Background: in a field robot's leg, this shaft carries the wheel's drive from a reducer at the top to a bevel pinion at the bottom.

Requirements, with heights from the end of the pinion's shank, on which the shaft stands:
- Bottom: a coupling sleeve, 20.03 mm bore with one 6 mm keyway, covers the first 34 mm.
- Top: the reducer's hollow output, 20 mm bore, runs from 314 to 338, where it is closed. It has two 6 mm keyways opposite each other.
- Between 49 and 311 the shaft runs in a 26 mm bore that it must not touch.
- Torque 80 N m at peak, both ways, at up to 113 rpm.
- It must come apart from both neighbours for repair.
- 40 pieces a year.

Both neighbours have a 20 mm bore, so the shaft stays 20 mm along its whole length. That needs no shoulders and leaves 3 mm all round in the leg. It is turned from 42CrMo4 and then keyed.

The weakest section is at the top, where two keyways 3.5 mm deep leave 13 mm between their floors. Taken as a 13 mm round bar, that section sees 185 MPa of shear at 80 N m, which this steel carries.

The reducer's short bore allows only 22 mm keys. One alone would press with 200 MPa; two share it at 100. The coupling has room for a 32 mm key, so one is enough there, at about 125 MPa. All keyways are closed at both ends and hold their keys in place.

The length of 337 mm leaves 1 mm below the closed end of the reducer's bore.

CAD program (CadQuery, mm):

```python
"""Drive shaft."""

import cadquery as cq

TYRE_D = 560
AXLE_Z = TYRE_D / 2
PINION_BACK = 54
SHAFT_SPACER = 55
BALL_BEARINGS = {6003: (17, 35, 10), 6005: (25, 47, 12), 6204: (20, 47, 14), 6205: (25, 52, 15), 6305: (25, 62, 17)}
PINION_UPPER = PINION_BACK + BALL_BEARINGS[6305][2] + SHAFT_SPACER  # a 6305 carries the pinion, and a 6005 steadies its shank
PINION_NUT = PINION_UPPER + BALL_BEARINGS[6005][2]
COUPLING_Z = PINION_NUT + 11
COUPLING_L = 68
COUPLING_KEY = 32
SHAFT_FOOT = COUPLING_Z + COUPLING_L / 2
SHAFT_D, SHAFT_TOP_Z, CARRIER_KEY = 20, 800, 22
KEYS = {5: (5, 3, 2.3), 6: (6, 3.5, 2.8), 8: (7, 4, 3.3)}  # DIN 6885 by width: height, depth in the shaft, depth in the hub


def shaft_keyway(d, width, length, z, turn=0):
    """A closed keyway in a shaft, so many degrees from its +x side, from z upward."""
    height, depth, _ = KEYS[width]
    return (
        cq.Workplane("YZ", origin=(d / 2 - depth, 0, z + length / 2))
        .slot2D(length, width, 90)
        .extrude(height)
        .rotate((0, 0, 0), (0, 0, 1), turn)
    )


def make_drive_shaft():
    """z runs up from the wheel's axis; it stands on the bevel pinion's shank."""
    top = SHAFT_TOP_Z - AXLE_Z
    shaft = (
        cq.Workplane("XY", origin=(0, 0, SHAFT_FOOT))
        .circle(SHAFT_D / 2)
        .extrude(top - SHAFT_FOOT)
        .edges("%CIRCLE")
        .chamfer(0.5)
    )
    shaft = shaft.cut(shaft_keyway(SHAFT_D, 6, COUPLING_KEY, SHAFT_FOOT + 1.5))
    for turn in (0, 180):
        shaft = shaft.cut(shaft_keyway(SHAFT_D, 6, CARRIER_KEY, top - CARRIER_KEY - 1.5, turn))
    return shaft


result = make_drive_shaft()
```
